This piece tops the disc stack in a milk drum and keeps cream and skim milk apart on their way out. Cream passes inside it, skim milk over it. Datum: the drum's underside, measured upward on the axis.

- Below: a stack whose top is a 50 degree cone with its apex at 81.6.
- Above: the cover, inside a like cone with its apex at 87.0, and a cylinder of radius 50 round it. Within radius 20 the cone gives way to a relief, a cylindrical room that rises to 73. The cover presses this piece down.
- Centre: a stem 18 across. The cover's neck has a bore of radius 13.5 from 73 to 79, and 12.5 from there to the nut at 97.
- The neck has a keyway 10.08 wide, out to radius 18.04, from 73 up. It must fix this piece's angle.
- Cream leaves radially along the keyway at height 91, through a hollow M5 x 0.5 screw, 5.5 long. Its inner end is set between radius 11.5 and 12.3.

10,500 rpm, milk at 40 °C, 10,000 a year.

A cone, a neck and a threaded lug in one piece point to die casting, with machining only where the fit matters. The cone is 2 thick and reaches radius 46, so skim milk passes between its edge and the cover's cone, in a gap that narrows from 2.7 mm at the edge's lower corner to 1.5 at its upper one. Three ribs, 1.5 high, bear on the cover and keep the passage above open.

The neck stands round the stem. Cream climbs between them in a channel 5.6 wide, closed at the top, which leads to the screw. The lug fills the keyway with 0.04 a side, so little skim milk creeps past. It is cast with 0.4 of stock and milled. Chamfers of 2 on its top lead the cover on. The M5 thread runs from radius 12.8 to 18, and the screw stays inside the lug at every setting.

The material is A380, which casts well but holds 3 to 4% copper. That isn't acceptable in milk, so the alloy has to change to a low-copper one such as AlSi12 before sale.

The part in FreeCAD (millimetres):

```python
"""Separating disc."""

import math

import FreeCAD as App
import Part
from FreeCAD import Vector

DRUM_H = 112
SLOPE = 50
APEX = 66
STEM_D = 18
DISCS = 10
DISC_T = 0.6
DISC_GAP = 0.4
TOP_DISC_R, TOP_DISC_T, RIB_R, RIB_H, TOP_NECK_R, GATE_FLAT = 46, 2, 21, 1.5, 12.3, 45.5
LUG_W = 10
LUG_R = 18
LUG_ROOT = 10.8
LUG_STOCK = 0.4
LUG_RUN_OUT = 3
LUG_LEAD = 2
CHANNEL_W, CHANNEL_R = 5.6, 12.8  # cream climbs in this channel to its screw
RELIEF_R = 20
RELIEF_Z = 73
CREAM_Z = 91
CREAM_D = 5
NUT_GRIP = 15
TAN, COS = (f(math.radians(SLOPE)) for f in (math.tan, math.cos))
DISC_PITCH = (DISC_T + DISC_GAP) / COS
STACK_H = DISCS * DISC_PITCH
COVER_LIFT = STACK_H + (TOP_DISC_T + RIB_H) / COS
NUT_Z = DRUM_H - NUT_GRIP
TOP_DISC_Z, LUG_FOOT = NUT_Z - 0.5, RELIEF_Z - 0.5
AXIS = Vector(0, 0, 1)


def turned(*points, angle=360):
    """The outline through corners (r, z), or (r, z, fillet radius), revolved about the drum's axis."""
    corners = [Vector(p[0], 0, p[1]) for p in points]
    solid = Part.Face(Part.makePolygon([*corners, corners[0]])).revolve(Vector(), AXIS, angle)
    for r, z, radius in (p for p in points if len(p) == 3):
        ring = [
            e
            for e in solid.Edges
            if isinstance(e.Curve, Part.Circle)
            and abs(e.Curve.Radius - r) < 1e-6
            and abs(e.Curve.Center.z - z) < 1e-6
        ]
        solid = solid.makeFillet(radius, ring)
    return solid


def on_cone(r, lift=0):
    """The point at radius r of the drum's cone, lifted along the axis."""
    return r, APEX + lift - r * TAN


def rectangle(length, width, z, x=0):
    """A level rectangular wire centred on (x, 0, z)."""
    u, v = length / 2, width / 2
    corners = [Vector(x + a, b, z) for a, b in ((-u, -v), (u, -v), (u, v), (-u, v))]
    return Part.makePolygon([*corners, corners[0]])


def drafted_block(length, width, top, depth, draft):
    """A rounded block from the axis out along x, widening downwards from its top."""
    grow = depth * math.tan(math.radians(draft))
    upper = rectangle(length - 2, width - 2, top, length / 2).makeOffset2D(1)
    lower = rectangle(length - 2, width - 2, top - depth, length / 2).makeOffset2D(1 + grow)
    return Part.makeLoft([upper, lower], True, True)


def separating_disc_casting():
    upper, rim_z = STACK_H + TOP_DISC_T / COS, on_cone(TOP_DISC_R - 1, STACK_H)[1]
    rib = turned(
        on_cone(RIB_R - 0.5, upper - 1),
        on_cone(RIB_R, COVER_LIFT),
        on_cone(TOP_DISC_R - 2, COVER_LIFT),
        on_cone(TOP_DISC_R - 1.5, upper - 1),
        angle=5,
    )

    # its chamfers lead the cover's keyway on
    lead_in, reach, half = LUG_LEAD + LUG_STOCK, LUG_R + LUG_STOCK, LUG_W / 2 + LUG_STOCK
    lead = Part.makeLoft(
        [
            rectangle(2 * (reach - lead_in), 2 * (half - lead_in), TOP_DISC_Z),
            rectangle(2 * (reach - lead_in + APEX), 2 * (half - lead_in + APEX), TOP_DISC_Z - APEX),
        ],
        True,
        True,
    )
    lug = drafted_block(reach, 2 * half, TOP_DISC_Z, TOP_DISC_Z - on_cone(RELIEF_R, upper)[1], 1).common(lead)

    cone = turned(
        (0, rim_z),
        (TOP_DISC_R, rim_z),
        on_cone(TOP_DISC_R - 0.15, upper),
        (*on_cone(TOP_NECK_R, upper), 2),
        (TOP_NECK_R - 0.5, TOP_DISC_Z),
        (0, TOP_DISC_Z),
    )
    # the gate is trimmed at this flat
    gate = Part.makeBox(
        TOP_DISC_R, 2 * TOP_DISC_R, 2 * TOP_DISC_R, Vector(GATE_FLAT, -TOP_DISC_R, rim_z - TOP_DISC_R)
    ).rotated(Vector(GATE_FLAT, 0, rim_z), Vector(0, 1, 0), -math.degrees(math.atan(0.04)))
    cone = cone.cut(gate)
    for angle in (57.5, 177.5, 297.5):  # skim milk passes between these ribs
        cone = cone.fuse(rib.rotated(Vector(), AXIS, angle))
    cone = cone.fuse(lug)

    channel = drafted_block(CHANNEL_R, CHANNEL_W, CREAM_Z + CREAM_D / 2 + 0.4, DRUM_H - APEX, 1.8)
    inside = turned(
        (0, rim_z),
        (TOP_DISC_R - 1, rim_z),
        (*on_cone(STEM_D / 2 + 1.1, STACK_H), 4),
        (STEM_D / 2 + 0.2, TOP_DISC_Z),
        (0, TOP_DISC_Z),
    )
    return cone.cut(channel).cut(inside)


def lug_flank(y):
    """The cutter for one flank, centred on y, with a round run-out at the lug's foot."""
    left, right, top = y - LUG_RUN_OUT, y + LUG_RUN_OUT, LUG_FOOT + APEX
    run_out = Part.Arc(
        Vector(LUG_ROOT, left, LUG_FOOT),
        Vector(LUG_ROOT, y, LUG_FOOT - LUG_RUN_OUT),
        Vector(LUG_ROOT, right, LUG_FOOT),
    ).toShape()
    sides = Part.makePolygon(
        [Vector(LUG_ROOT, v, z) for v, z in ((right, LUG_FOOT), (right, top), (left, top), (left, LUG_FOOT))]
    )
    return Part.Face(Part.Wire([run_out, *sides.Edges])).extrude(Vector(LUG_R, 0, 0))


# the lug's face and flanks fit the cover's keyway closely
lug_face_w = LUG_W + 4 * LUG_RUN_OUT
lug_face = Part.makeBox(2, lug_face_w, APEX, Vector(LUG_R, -lug_face_w / 2, LUG_FOOT - LUG_RUN_OUT))
lug_flanks = [lug_flank(side * (LUG_W / 2 + LUG_RUN_OUT)) for side in (-1, 1)]
cream_hole = Part.makeCylinder(CREAM_D / 2, LUG_R, Vector(0, 0, CREAM_Z), Vector(1, 0, 0))

result = separating_disc_casting()
for cutter in (lug_face, *lug_flanks, cream_hole):
    result = result.cut(cutter)
result = result.removeSplitter()
Part.show(result)
```
